- A small level shelf ahead of a drone's front wall, on which the camera housing stands.
- Datum: the wall's outer face and the craft's centre line.
- Below: a bracket with two cheeks, from 28 to 40.5 mm either side. It has M2.5 inserts 5 mm ahead of the wall at ±32 mm, and 35 mm ahead at ±36.5 mm.
- Above: the housing's flat foot, with two M2.5 inserts at ±14 mm, 14 mm ahead, reached from below.
- The camera's lead leaves the foot downward on the centre line, 46 mm ahead. Its seat is 8.5 mm across and must stay free.
- Worst load: someone snatches the camera by its tip, and the foot presses down with about 150 N.
- Wet, outdoors. 20 a year.

Between the cheeks the shelf is a short beam. With 150 N shared by the two screw lines, the moment is 75 N x 14 mm = 1,050 N mm. Through a screw hole, 36.5 mm of width and 4 mm of thickness carry it at about 11 MPa. Phenolic laminate bears roughly 100 MPa, so a plain routed plate does the job.

The plate is 81 mm wide, flush with the cheeks. It starts 0.4 mm ahead of the wall and ends at 40 mm, short of the lead's seat. The corners are rounded to 3 mm.

Six 3.1 mm holes serve the M2.5 screws, four down into the bracket and two up into the housing; they are wide because printed neighbours set the pattern. There are no others. A further pair at ±37 mm, 5 mm ahead of the wall, would carry no screw, and the cheeks would close it from below, so nothing could be tied through it either. It would only thin the laminate to 1.9 mm beside the rear screw holes.

The model, in CadQuery:

```python
"""Camera shelf. x = 0 is the craft's centre line; the wall's outer face is at y = -136, and ahead is -y; z = 0 is the underside."""

import cadquery as cq

SLAB = 4
COARSE = {2: 2.6, 2.5: 3.1, 3: 3.6}
SEAM = 0.2
BOX_HALF = 136
SHELF_HALF, SHELF_FRONT = 40.5, -176
SHELF_SCREWS = ((32, -141), (36.5, -171))
BASE_SCREW = (14, -150)


def both(points):
    """The points and their mirror images in the y axis, in one run."""
    return [*points, *[(-x, y) for x, y in reversed(points)]]


def screw_holes(body, points, thread=2.5, fit=COARSE):
    return body.cut(
        cq.Workplane("XY").pushPoints(points).circle(fit[thread] / 2).extrude(SLAB)
    )


def span(x0, x1, y0, y1, radius):
    return (
        cq.Workplane("XY")
        .center((x0 + x1) / 2, (y0 + y1) / 2)
        .rect(x1 - x0, y1 - y0)
        .extrude(SLAB)
        .edges("|Z")
        .fillet(radius)
    )


shelf = span(-SHELF_HALF, SHELF_HALF, SHELF_FRONT, -BOX_HALF - 2 * SEAM, 3)
shelf = screw_holes(shelf, both([*SHELF_SCREWS, BASE_SCREW]))

result = shelf
```
